A six-pole magnet ring, 22 mm outside, 18.6 bore and 8 long, has to be carried on the shaft of a small stepper motor and needs a path for its flux on the inside. The datum is the face where this part seats on the shaft's spacer. The shaft there is 5.97 mm with a flat 2.535 mm from its axis, and a 7.2 mm nut clamps the part 2.3 mm behind the datum. The magnet lies from 5.55 mm ahead to 2.45 behind, in a stator of 22.6 mm bore. A fixed bearing tube, 12.4 mm across, comes from the front and ends 0.55 ahead of the datum; a circuit board stands 4.45 behind. The torque is 0.08 N m at up to 720 rpm, and 60 are made a year.

The bearing tube reaches into the magnet, so the hub is a cup that fits over it, with a 13.2 mm bore and 0.4 mm of room all round. That saves the length of a rotor set behind its bearings.

The cup's wall is also the magnet's back iron. It is 2.7 mm thick, and half a pole at the magnet's bore is about 4.9 mm wide, so the flux is squeezed less than twofold. It needs a magnetic steel, which rules out the 300 series; 430 is ferritic and stainless.

The outside is 18.56 mm, which leaves 0.02 mm a side for adhesive. A lip of 20.5 mm sets the magnet's place along the axis and stays inside the stator's bore. The 2.3 mm web has a broached bore with a flat, so the torque doesn't depend on the nut. A recess of 10 mm gives the nut room.

The part in build123d (millimetres):

```python
"""Rotor hub."""

from build123d import *

EDGE = 0.3  # lead-in chamfer of bores, pilots and shaft ends
BOND = 0.04  # room for adhesive in a round seat
FOOT_DEPTH = 3
WEB_T = 2
SHAFT_BEARING = (6, 10, 3)
JOURNAL_D = SHAFT_BEARING[0]
SHAFT_W = SHAFT_BEARING[2]
LAND_W, PRELOAD = 2, 0.05
SHAFT_PAIR_L = 2 * SHAFT_W + LAND_W
SHAFT_STACK_L = SHAFT_PAIR_L - PRELOAD
SPLINE_T = 6
RING_T = 7.2
ROTOR_FLAT = 2.55
STATOR_L = 8
MAGNET_BORE = 18.6
MOTOR_FLANGE_T = 3
ROTOR_BORE, ROTOR_WEB_T, ROTOR_LIP_D, ROTOR_LIP_T, ROTOR_RECESS_D, SPACER_T = 13.2, 2.3, 20.5, 0.5, 10, 0.6
Z_SPLINE = -FOOT_DEPTH - WEB_T
Z_RING = Z_SPLINE - SPLINE_T
Z_MOTOR = Z_RING - RING_T
Z_ROTOR_WEB = Z_MOTOR - SHAFT_STACK_L - SPACER_T
Z_STATOR = Z_MOTOR - MOTOR_FLANGE_T
ROTOR_FRONT = Z_ROTOR_WEB - Z_STATOR
ROTOR_LIP, ROTOR_BACK = ROTOR_FRONT + STATOR_L, ROTOR_FRONT + STATOR_L + ROTOR_LIP_T
ROTOR = (
    [(MAGNET_BORE - BOND, ROTOR_FRONT, EDGE), (MAGNET_BORE - BOND, ROTOR_LIP), (ROTOR_LIP_D, ROTOR_LIP), (ROTOR_LIP_D, ROTOR_BACK)],
    [(ROTOR_BORE, ROTOR_FRONT, EDGE), (ROTOR_BORE, 0), (2 * ROTOR_FLAT, 0), (2 * ROTOR_FLAT, ROTOR_WEB_T), (ROTOR_RECESS_D, ROTOR_WEB_T), (ROTOR_RECESS_D, ROTOR_BACK)],
)


def chamfered(contour):
    """The outside and the inside of a turned contour as (diameter, z), with their chamfers worked in."""
    outside, inside = contour
    loop = outside + inside[::-1]
    corners = []
    for before, (d, z, *chamfer), after in zip(loop[-1:] + loop, loop, loop[1:] + loop):
        ways = [Vector((other[0] - d) / 2, other[1] - z).normalized() * chamfer[0] for other in (before, after) if chamfer]
        corners.append([(d + 2 * way.X, z + way.Y) for way in ways] or [(d, z)])
    return sum(corners[: len(outside)], []), sum(corners[len(outside) :], [])[::-1]


def half_section(contour):
    outside, inside = chamfered(contour)
    with BuildSketch(Plane.XZ) as section:
        Polygon(*[(d / 2, z) for d, z in outside + inside[::-1]], align=None)
    return section.sketch


def d_outline(diameter, flat):
    """A round with one flat, toward +x."""
    with BuildSketch() as outline:
        Circle(diameter / 2)
        with Locations((flat, 0)):
            Rectangle(diameter, diameter, align=(Align.MIN, Align.CENTER), mode=Mode.SUBTRACT)
    return outline.sketch


bore = d_outline(JOURNAL_D, ROTOR_FLAT)
with BuildPart() as part:
    revolve(half_section((ROTOR[0], [*ROTOR[1][:2], (0, 0), (0, ROTOR_WEB_T), *ROTOR[1][-2:]])), Axis.Z)
    extrude(bore, ROTOR_WEB_T, mode=Mode.SUBTRACT)

result = part.part
```
